A hand winch on a bale trailer stands on a welded frame, and this is the frame's rear member. It has a second job: in travel, the raised mast that holds the bale is pinned to it. The datum is the centre of the rear foot's top face.
- The foot is a level plate, welded on.
- The top rail is a level 40 mm square tube. Its centreline is 552 mm up and meets this member's 488 mm ahead; its end can be cut to match.
- Two plates on the mast, 50 mm apart inside, must pass over this member with play for welding errors.
- A 12 mm pin between them bears on its underside, 57 mm below the upper joint, with 3.9 kN. Bumps may double this.
- While lifting, it is pressed lengthwise with about 3 kN.
- One per trailer, 500 trailers a year.

The pin's load and the gap between the lock plates decide the section. Square tube 40 mm wide leaves 5 mm on each side between the plates, enough for the frames to be a little out of line.

The pin pulls close to the upper joint. Taken as a simple beam, the member sees 3.9 kN × 57 mm × 680 / 737, about 0.2 kNm. With 3 mm walls (4.7 cm³) that is 44 MPa, or 88 MPa when a bump doubles it. The 3 kN along its length adds only 7 MPa. S355 is ample, and the same stock serves the rail.

The two joints put the tube at 48.5° to the ground and make it 737 mm long. The saw cuts the lower end 41.5° off square to sit flat on the foot. The upper end is cut at 24.25°, half the angle to the rail, so the two tubes meet in a true mitre.

CAD program (FreeCAD, mm):

```python
"""Strut, drawn lying along x from the datum, its upper side toward +y; on the trailer it rises forward at 48.5 degrees."""

import math

import FreeCAD as App
import Part
from FreeCAD import Vector


def sind(a): return math.sin(math.radians(a))


def tand(a): return math.tan(math.radians(a))


# sections: w, h, wall, r
BOX_60 = (60, 60, 4, 8)
BOX_40 = (40, 40, 3, 6)
PLATE = 8
SPINE_FACE = BOX_60[0] / 2
RAIL_TOP = 610
STRUT_ANGLE = 48.5
HALF = BOX_40[0] / 2
RAIL_Z = RAIL_TOP - HALF
REAR_SEAT = SPINE_FACE + PLATE
REAR_MITRE = STRUT_ANGLE / 2
# cut: section, length, start, end
STRUT = (BOX_40, (RAIL_Z - REAR_SEAT) / sind(STRUT_ANGLE), STRUT_ANGLE - 90, REAR_MITRE)

section, length, start, end = STRUT
w, h, wall, r = section


def rounded_bar(width, height, radius):
    bar = Part.makeBox(length + 2 * w, width, height, Vector(-w, -width / 2, -height / 2))
    long_edges = [e for e in bar.Edges if abs(e.tangentAt(e.FirstParameter).x) > 0.99]
    return bar.makeFillet(radius, long_edges)


bore = rounded_bar(w - 2 * wall, h - 2 * wall, r - wall)
tube = rounded_bar(w, h, r).cut(bore)

# side view of the strut between its two mitres
outline = Part.makePolygon([
    Vector(-w * tand(start), -w, -h),
    Vector(length - w * tand(end), -w, -h),
    Vector(length + w * tand(end), w, -h),
    Vector(w * tand(start), w, -h),
    Vector(-w * tand(start), -w, -h),
])
mitres = Part.Face(outline).extrude(Vector(0, 0, 2 * h))

result = tube.common(mitres)
Part.show(result)
```
